This piece joins a castor to the bottom of a table leg. The leg is a 304 tube, 88.9 mm square with a 6.35 wall, so there is a 76.2 mm square opening. Take the tube's axis and lower end as datum.

The castor has an M24 x 2 stem on the axis. Users level the table by screwing it in and out over 60 mm, so it must be able to pass right through. A thin lock nut, 36 across flats, jams upward against the leg's end at 100 Nm.

The stem brings 10 kN upward and, because the wheel trails, 360 Nm in any direction. Inside the tube the first 53 mm are free. Slag, water and dust reach it from the floor. Please plan for 1200 a year.

The moment wants a long thread and the nut wants a flat face at the tube's end. A thick plate set flush in the opening gives both. At 25.4 mm the thread is slightly longer than its diameter, and only half the free depth is used.

I choose 304 to match the tube and resist the floor's damp. At this thickness it is plasma cut, which is less exact, so the plate is 74.7 mm square, 1.5 under the opening. It is pushed against two walls, while the thread is placed to land on the tube's axis. The corners have a 6 mm radius.

A 4 mm bevel round the lower face takes a weld all round, well away from the thread. Over that seam the load gives about 9 MPa and the moment up to 17, at a corner when it acts along the diagonal, some 26 together.

The model, in CadQuery:

```python
"""Foot plate, drawn upside down: its lower face lies at z = 0, the tube's lower end, and -z points up into the tube."""

import cadquery as cq

INNER = 88.9  # stock tube 3 1/2 x 1/4 in
INNER_WALL = 6.35
FOOT_T = 25.4
PLUG_R = 6
PLUG_VEE = 4
FOOT_FIT_UP = 1.5  # plasma cut
M24 = 24
mouth = INNER - 2 * INNER_WALL
play = FOOT_FIT_UP
thickness = FOOT_T
holes = {M24: [(0, 0)]}

plug = (
    cq.Workplane("XY")
    .center(-play / 2, -play / 2)
    .rect(mouth - play, mouth - play)
    .extrude(-thickness)
    .edges("|Z")
    .fillet(PLUG_R)
    .faces(">Z")
    .edges()
    .chamfer(PLUG_VEE)
)
for d, places in holes.items():
    plug = plug.faces(">Z").workplane(origin=(0, 0, 0)).pushPoints(places).hole(d)

result = plug
```
